- Fault indicator in a surge protector's plug. When solder melts at 138 °C, it must lift a thermal link by 2.5 mm or more, turn a window from green to red and release a sensing pin. It works once.
- Datum: axis of a 3 mm journal; x right, z up. Depth is counted forward from the wall behind which the flag hangs, in mm.
- Link: underside at x 12.8, z 8.6, depth 2.6 to 5.6.
- Spring: 2.3 N upward at x 12.8, z -0.5, depth -1.6; 2.4 inside.
- Window: x 0.2 to 4.6, depth 9 to 16; its legs hang to z 23.8.
- Sensing pin: 2 square, at x 0, depth -1.3. It is held down at z -23.5 and rises 1.5 when freed.
- Stops: x -2 when healthy (z -14 to -11); x 10 when tripped (z -15.5 to -3.5).
- Space behind the wall: 3.9. The wall's top is at z 4.
- Circuit board under the link: z 7 to 8.6. Its notch for the lever spans x 9.2 to 14.8, from the board's edge at depth 1.7 to depth 6.3.
- 30,000 a year; -40 to 80 °C.

A single lever does all three jobs, so link and window cannot disagree. The contact agrees with them only if the freed pin rises: the lever does not lift it, and a pin that sticks still reports healthy. It is moulded in green PA6-GF30 V0, stiff enough for a 2 mm plate, and the red field is printed on.

Spring and finger both act 12.8 mm from the journal, so the link feels nearly the full 2.3 N. When the solder lets go, a toe on the tail meets the right-hand stop after 13°.

- **Finger:** it lifts the link by 12.8 x sin 13° less 0.2 = 2.7 mm. Its tapered end leads it under the link.
- **Display:** it stands 22.8 mm above the journal and moves 22.8 x sin 13° = 5.1 mm, more than the 4.4 mm window. The red side is stepped down 2.4 mm; left level, it would rise to about 24.3 mm and strike the window's legs at 23.8.
- **Tail:** it rests on the sensing pin and swings 23.5 x sin 13° = 5.3 mm, off the pin.
- **Nib:** 1.4 x 1.3 mm, it keeps the spring in place.

The part in FreeCAD (millimetres):

```python
"""Flag. A lever about its journal: display pad above, finger and spring to the right, cam tail below.

The solid's x and z start at the journal's axis; its y is 12.5 less the depth, so forward is -y.
The constants count x and z from the product's origin, where the journal lies at PIVOT_X, PIVOT_Z.
"""

import FreeCAD as App
import Part
from FreeCAD import Vector
from math import cos, radians, sin, tan

DRAFT = 0.5
WINDOW = (4.4, 7)
BOARD_Z = 55
BOARD_T = 1.6
BOARD_TOP = BOARD_Z + BOARD_T
LINK_AT = (-13, 8.4)
PIVOT_X, PIVOT_Z, JOURNAL_D, TRIP = -6.4, 48, 3, 13
FLAG_Y, FINGER_X, TAIL_Z = (12.7, 14.7), 6.4, 24.5
FLAG_SPRING_Y, FLAG_SPRING_Z, STOP_X = 14.1, (37, 47.5), 3.6


def drafted(points, y, length, taper=DRAFT):
    """A clockwise outline in x and z, extruded from y towards -y, narrowing by the draft angle."""
    start = [Vector(x, y, z) for x, z in points]
    inset = length * tan(radians(taper))
    end = []
    for a, b, c in zip(start[-1:] + start[:-1], start, start[1:] + start[:1]):
        # inward normals of the two walls that meet at this corner
        n1 = Vector(0, 1, 0).cross(b - a).normalize()
        n2 = Vector(0, 1, 0).cross(c - b).normalize()
        end.append(b + (n1 + n2) * (inset / (1 + n1.dot(n2))) + Vector(0, -length, 0))
    loops = [start, end]
    for i in range(len(start)):
        j = (i + 1) % len(start)
        loops.append([start[i], start[j], end[j], end[i]])
    faces = [Part.Face(Part.makePolygon(loop + loop[:1])) for loop in loops]
    return Part.makeSolid(Part.makeShell(faces))


def peg(start, way, d, length, taper=DRAFT):
    return Part.makeCone(d / 2, d / 2 - length * tan(radians(taper)), length, Vector(*start), Vector(*way))


def prism_y(points, y):
    """An outline in x and z, between two values of y."""
    corners = [Vector(x, y[0], z) for x, z in points]
    return Part.Face(Part.makePolygon(corners + corners[:1])).extrude(Vector(0, y[1] - y[0], 0))


arm, finger, seat, tail = FINGER_X - PIVOT_X, BOARD_TOP - 1 - PIVOT_Z, FLAG_SPRING_Z[1] - PIVOT_Z, TAIL_Z - PIVOT_Z
toe = (STOP_X - PIVOT_X - 14 * sin(radians(TRIP))) / cos(radians(TRIP))
pad = [(-2, 22.8), (5.5, 22.8), (7.9, 20.4), (9.8, 20.4), (9.8, 19.1), (7.4, 19.1), (5, 21.5), (-2, 21.5)]

flag = prism_y([(-2, -19), (-3.9, tail + 2.6), (-3.9, tail + 1.8), (-1.8, tail), (2, tail), (2, -14.8), (toe, -14), (toe, -12.5),
                (2.5, -7), (2.5, -3), (arm - 3, seat), (arm + 2, seat), (arm + 2, 2), (arm + 1.3, finger + 1.3), (arm - 1.3, finger + 1.3),
                (arm - 3, 3), (3, 3), (4.5, 17), pad[4], *pad[3::-1]], FLAG_Y)
spring_y = FLAG_SPRING_Y - 0.7
flag = flag.multiFuse([
    drafted(pad, FLAG_Y[0], FLAG_Y[0] + WINDOW[1] / 2 + 0.5),
    peg((arm, FLAG_Y[0], finger), (0, -1, 0), 2.06, FLAG_Y[0] - LINK_AT[1] + 0.8),
    peg((arm, LINK_AT[1] - 0.8, finger), (0, -1, 0), 2.06, 1, taper=25),  # leads the finger under the link
    Part.makeBox(1.4, FLAG_Y[1] - spring_y, 1.5, Vector(arm - 0.7, spring_y, seat - 1.5)),
    peg((0, FLAG_Y[0], -13), (0, 1, 0), 2, 3.6),  # runs on the plug's housing behind the flag and keeps the tail over the sensing pin
    Part.makeCylinder(3, 3.5, Vector(0, FLAG_Y[0], 0), Vector(0, 1, 0)),
])
flag = flag.cut(Part.makeCylinder((JOURNAL_D + 0.2) / 2, 3.5, Vector(0, FLAG_Y[0], 0), Vector(0, 1, 0)))

result = flag.removeSplitter()
Part.show(result)
```
